Each foot of a walking exoskeleton stands on a pressure-sensing film, which needs a wearing surface toward the floor.

- The film is flat and covers the whole sole. Its corners (x forward, y outboard, radius, in mm from under the ankle): (−116, −153, 18), (222, −153, 18), (222, −6, 18), (58, −6, 12), (50, 34, 14), (−116, 34, 14). The right foot's film is the mirror image.
- All the floor's force passes through to the film, up to 1.41 kN on one foot. Every part of the film must be backed.
- Grip on dry indoor floors. The foot must not rock on a soft layer.
- The film may lie at most 3 mm above the floor.
- Nothing may pierce the film.
- 40 pieces a year.

Grip and wear on indoor floors call for rubber, and a flat outline can be cut straight from sheet. It is bonded on, since a screw would pierce the film.

The piece follows the film's outline exactly, with no holes or grooves. A gap in the rubber would leave film that reads nothing, and an overhang would catch and peel.

At 2 mm it stays inside the 3 mm allowed and is firm underfoot: 1,410 N over about 56,000 mm² is only 0.025 MPa, which squeezes a sheet this thin by around a hundredth of a millimetre. Both faces are plain, so one cut shape, turned over, serves the other foot.

The model, in build123d:

```python
"""Tread."""

import math
from build123d import *

TREAD_T = 2
SOLE = [(-116, -153, 18), (222, -153, 18), (222, -6, 18), (58, -6, 12), (50, 34, 14), (-116, 34, 14)]


def closed(arcs):
    """The face inside a chain of corners, each one point or an arc's three, joined by lines."""
    edges = []
    for arc, following in zip(arcs, arcs[1:] + arcs[:1]):
        if len(arc) == 3:
            edges.append(Edge.make_three_point_arc(*arc))
        if (following[0] - arc[-1]).length > 1e-6:
            edges.append(Edge.make_line(arc[-1], following[0]))
    face = Face(Wire(edges))
    return face if face.normal_at().Z > 0 else -face


def outline(corners):
    """A polygon of (x, y) or (x, y, corner radius)."""
    points, arcs = [Vector(c[0], c[1]) for c in corners], []
    for k, (p, corner) in enumerate(zip(points, corners)):
        radius = corner[2] if len(corner) > 2 else 0
        a, b = (points[k - 1] - p).normalized(), (points[(k + 1) % len(points)] - p).normalized()
        half = math.acos(max(-1, a.dot(b))) / 2
        reach = radius / math.tan(half)
        arcs.append([p + a * reach, p + (a + b).normalized() * (radius / math.sin(half) - radius), p + b * reach] if radius else [p])
    return closed(arcs)


corners = SOLE
thickness = TREAD_T
holes = ()

with BuildPart() as part:
    with BuildSketch():
        add(outline(corners))
        for x, y, d in holes:
            with Locations((x, y)):
                Circle(d / 2, mode=Mode.SUBTRACT)
    extrude(amount=thickness)

result = part.part
```
